- Turns with a scanner's measuring wheel and carries its rotation through a seal to a magnet.
- Datum: the wheel's face away from the housing, z = 0. The wheel is 3 mm thick with a 4 mm hole, and must never slip.
- The housing's bore is 5.2 mm from z 3.4 to 6.4. A 3.5 x 1 mm O-ring must seal there, at z 4.9.
- Two bearings, 3 x 7 x 3 mm, fill z 6.4 to 12.4.
- Behind them a brass cup is bonded on. It has a 3.05 mm bore, 1.5 mm long, bears on the inner ring, and the magnet sits right above it.
- The wheel presses with 3 N; allow knocks of 30 N.
- Water outside, electronics inside. 100 a year.

The shaft steps down from the wheel inward, so everything behind the wheel goes on from one end. It is turned from 303 stainless, because the seal runs in water.

- **Wheel end:** a knurled spigot, 4.06 mm over its crests and 3 mm long, is pressed into the 4 mm hole.
- **Seal:** the 5 mm journal clears the bore by 0.1 mm all round. Its groove is 3.5 mm across and 1.3 mm wide, which leaves 0.85 mm for the 1 mm cord: a squeeze of 15%.
- **Shoulder:** a 4.2 mm step, 0.2 mm long, touches only the bearing's inner ring.
- **Bearing seat:** 3 mm across and 7.5 mm long. It passes both bearings and fills the cup's bore, ending flush below the magnet.

In a 30 N knock the wheel's middle is 6.4 mm from the middle of the first bearing: 192 N mm on 3 mm gives 72 MPa. The shaft is 13.9 mm long in all.

The part in CadQuery (millimetres):

```python
"""Encoder shaft. Spigot for the wheel, journal with the seal's groove, shoulder, and the bearings' seat.

The wheel's face away from the housing is at z = 0.6 here, so every height is 0.6 more than in the brief."""

import cadquery as cq

LEAD_IN = 0.3  # chamfer on bores, pins and spigots
PRESS = 0.06
ENCODER_WHEEL_Z = (0.6, 3.6)
ENCODER_BOLT, ENCODER_END_PLAY = (5, 12), 0.3  # the pivot screw on which the housing swings: shoulder's diameter and length, and the housing's play along it
ENCODER_ARM_Z = (7, ENCODER_BOLT[1] - ENCODER_END_PLAY)
ENCODER_NOSE = (11, 4)
ENCODER_BEARING = (3, 7, 3)  # 683
ENCODER_SPIGOT = 4
JOURNAL_D = 5
SEAL_GROOVE = (3.5, 1.3)
CASE_FLOOR = 13
CUP_HUB = (4.2, 0.5)


def stepped(start, *steps):
    """Half section of a turned piece: (diameter, length) after (diameter, length) from z = start upward."""
    points, z = [(0, start)], start
    for d, length in steps:
        points += [(d / 2, z), (d / 2, z + length)]
        z += length
    return cq.Workplane("XZ").polyline(points + [(0, z)]).close()


SEAL_Z = (ENCODER_NOSE[1] + ENCODER_ARM_Z[0]) / 2

(low, high), shoulder, shaft = ENCODER_WHEEL_Z, ENCODER_ARM_Z[0], ENCODER_BEARING[0]
groove, end = SEAL_Z - SEAL_GROOVE[1] / 2, CASE_FLOOR + CUP_HUB[1] + 1

result = (
    stepped(low, (ENCODER_SPIGOT + PRESS, high - low), (JOURNAL_D, groove - high), SEAL_GROOVE, (JOURNAL_D, shoulder - groove - SEAL_GROOVE[1] - 0.2),
            (shaft + 1.2, 0.2), (shaft, end - shoulder))
    .revolve(360, (0, 0, 0), (0, 1, 0))
    .faces("<Z or >Z")
    .edges()
    .chamfer(LEAD_IN)
)
```
